Design the shaft that climbs a fixed rack and so lifts a palletizing arm. Depths count forward from the rack's rear face.

- Rack: module 2, 20°, 24 mm wide, hardened. Its pitch line is 30 mm from the shaft's axis.
- Behind and round the mesh is a guard with a 67 mm bore and its floor at depth 0.
- Bearing 6207 (35 x 72 x 17) at 38 to 55 mm.
- A loose sleeve from 55 to 93 mm.
- A driving gear, 32 mm bore, at 93 to 137 mm, with a 10 x 8 x 40 key.
- Bearing 6206 (30 x 62 x 16) at 137 to 153 mm, where the whole stack is to be clamped.
- Force at the rack: 2.75 kN rated, 5.5 kN peak, in both directions of travel, up to 600 mm/s.
- 200 pieces a year.

With the axis 30 mm from the pitch line, module 2 gives 30 teeth and a tip diameter of 64 mm, which turns inside the guard with 1.5 mm to spare. The teeth are cut on the shaft itself, so the peak torque of 5.5 x 30 = 165 N m needs no key at the pinion. They are 24 mm wide and start 2 mm in front of the guard's floor.

Every seat steps down from the toothed end: 42 mm collar, 35, 32 and 30 mm. Bearings, sleeve and gear all go on from one side, and an M8 thread in the end clamps them against the collar.

Rack and pinion mesh from 2 to 24 mm, and the middle of that overhangs the first bearing by 33.5 mm. At peak the tooth force is 5.5 / cos 20° = 5.85 kN, which bends the shaft with 196 N m at the bearing. Even in the 32 mm step beyond it, that is 61 MPa; with the torque's shear of 25.6 MPa it makes an equivalent stress of √(61² + 3 x 25.6²) = 75 MPa. 42CrMo4 takes that easily and can be induction hardened at the teeth. The three seats are ground. No wheel can grind a sharp corner at a seat's shoulder, and at either end of the 35 mm seat it would notch the shaft near its greatest bending. So there is a radius of 0.6 mm where the 35 mm seat meets the collar, and another where the 32 mm step meets the 35 mm seat. The 6207's chamfer of at least 1 mm clears the first; the second rises less than 0.01 mm under the end of the sleeve, which is loose. Where the 30 mm seat meets the 32 mm step, the shoulder's flat is just under 0.5 mm high, so the radius there is 0.4 mm; it ends 0.1 mm short of the 6206.

CAD program (CadQuery, mm):

```python
"""Pinion shaft. Its toothed end is at z = 0, which is depth 2 mm in the brief, and z runs forward."""

import math
import cadquery as cq

LEAD_IN = 0.5

SHAFT_BEARING_BORE, SHAFT_BEARING_W = 35, 17  # 6207
SHAFT_BEARING_COLLAR = 42  # that bears on the inner ring
GEAR_BEARING_BORE, GEAR_BEARING_W = 30, 16  # 6206
JOURNAL_PRESS = 0.01  # k5 to m5
MODULE, GEAR_FACE, GEAR_HUB, BACKLASH = 2, 20, 1.5, 0.12
PINION_TEETH = 30
TUBE_FRONT = -84
BLOCK_H = 45
SEAT_T = 6
RAIL_X = TUBE_FRONT - SEAT_T
CARRIAGE_X = -186
SADDLE_SHOULDER = 7
SADDLE_X = RAIL_X - BLOCK_H
PINION_X, PINION_FACE, SHAFT_D = RAIL_X - 2, 24, 32
LIFT_BASE_T = 18
GEAR_HUB_L = 21
GEAR_W = GEAR_FACE + 2 * GEAR_HUB
CASE_X = CARRIAGE_X - LIFT_BASE_T
SHAFT_KEY = (10, 8, 40, 5)  # DIN 6885
UP = (0, 0, 1)
AFT = (1, 0, 0)
PITCH = {3: 0.5, 4: 0.7, 5: 0.8, 6: 1, 8: 1.25, 10: 1.5, 12: 1.75, 16: 2}
DRILL_POINT = 0.3  # of the diameter


def tapped(m, depth, top):
    """A blind tapped hole as (radius, level) points, down from its top."""
    drill_d, drill_depth = round(m - PITCH[m] + 0.01, 1), depth + 3 * PITCH[m]
    return [(0, top), (m / 2, top), (m / 2, top - depth), (drill_d / 2, top - depth),
            (drill_d / 2, top - drill_depth), (0, top - drill_depth - DRILL_POINT * drill_d)]


def polar(r, angle):
    return (r * math.cos(math.radians(angle)), r * math.sin(math.radians(angle)))


def turn(profile):
    """Revolves (radius, height) points about an upright axis."""
    return cq.Workplane("XZ").polyline(profile).close().revolve(360, (0, 0, 0), (0, 1, 0))


def teeth(count):
    """Involute teeth of 20 degrees, the first on +x."""
    pitch_r, angle = MODULE * count / 2, math.radians(20)
    base, root, tip = pitch_r * math.cos(angle), pitch_r - 1.25 * MODULE, pitch_r + MODULE
    middle = 0.55 * base + 0.45 * tip

    def involute(a):
        return math.tan(a) - a

    def half(r):
        return math.degrees((math.pi * MODULE / 2 - BACKLASH) / (2 * pitch_r) + involute(angle) - involute(math.acos(min(base / r, 1))))

    def at(r, side, k):
        return polar(r, 360 * k / count + side * half(r))

    outline = cq.Workplane("XY").moveTo(*at(root, -1, 0))
    for k in range(count):
        outline = (
            outline.lineTo(*at(base, -1, k))
            .threePointArc(at(middle, -1, k), at(tip, -1, k))
            .threePointArc(at(tip, 0, k), at(tip, 1, k))
            .threePointArc(at(middle, 1, k), at(base, 1, k))
            .lineTo(*at(root, 1, k))
        )
        if k < count - 1:
            outline = outline.lineTo(*at(root, -1, k + 1))
    return outline.close()


def shaft_keyway(shaft_d, key, z):
    place = cq.Plane(origin=(shaft_d / 2 - key[3], 0, z), xDir=UP, normal=AFT)
    return cq.Workplane(place).slot2D(key[2], key[0]).extrude(key[1])


def journal(d, end, shoulder):
    """A shaft's step as (radius, level) points, from its chamfered end to its shoulder."""
    return [(d / 2 - LEAD_IN, end), (d / 2, end - LEAD_IN), (d / 2, shoulder)]


BEARING_SEAT_W = PINION_X - SADDLE_X - SADDLE_SHOULDER  # along the pinion shaft, from its toothed end
TRANSFER_L, GEAR_SEAT_W, SLEEVE_W = GEAR_HUB_L + GEAR_W, PINION_X - CASE_X - GEAR_HUB_L, BEARING_SEAT_W + SHAFT_BEARING_W
SHAFT_L = GEAR_SEAT_W + TRANSFER_L + GEAR_BEARING_W - 0.5
SHAFT_STEPS = [(GEAR_BEARING_BORE + JOURNAL_PRESS, SHAFT_L, SHAFT_L - GEAR_BEARING_W), (SHAFT_D, SHAFT_L - GEAR_BEARING_W, SLEEVE_W - 0.5),
               (SHAFT_BEARING_BORE + JOURNAL_PRESS, SLEEVE_W - 0.5, BEARING_SEAT_W)]  # diameter, end, shoulder
SHAFT_COLLAR = [(SHAFT_BEARING_COLLAR / 2, BEARING_SEAT_W), (SHAFT_BEARING_COLLAR / 2, PINION_FACE)]
SHAFT_RADII = (0.4, 0.6, 0.6)  # in the corner at each step's shoulder
SHAFT_TAP = tapped(8, 18, SHAFT_L)

shaft = turn([(0, SHAFT_L), *(point for step in SHAFT_STEPS for point in journal(*step)), *SHAFT_COLLAR, (0, PINION_FACE)])
for (d, _, shoulder), radius in zip(SHAFT_STEPS, SHAFT_RADII):
    shaft = (
        shaft.edges("%CIRCLE")
        .filter(lambda e: abs(e.radius() - d / 2) + abs(e.Center().z - shoulder) < 1e-3)
        .fillet(radius)
    )

result = (
    teeth(PINION_TEETH)
    .extrude(PINION_FACE)
    .union(shaft)
    .cut(shaft_keyway(SHAFT_D, SHAFT_KEY, GEAR_SEAT_W + TRANSFER_L / 2))
    .cut(turn(SHAFT_TAP))
)
```
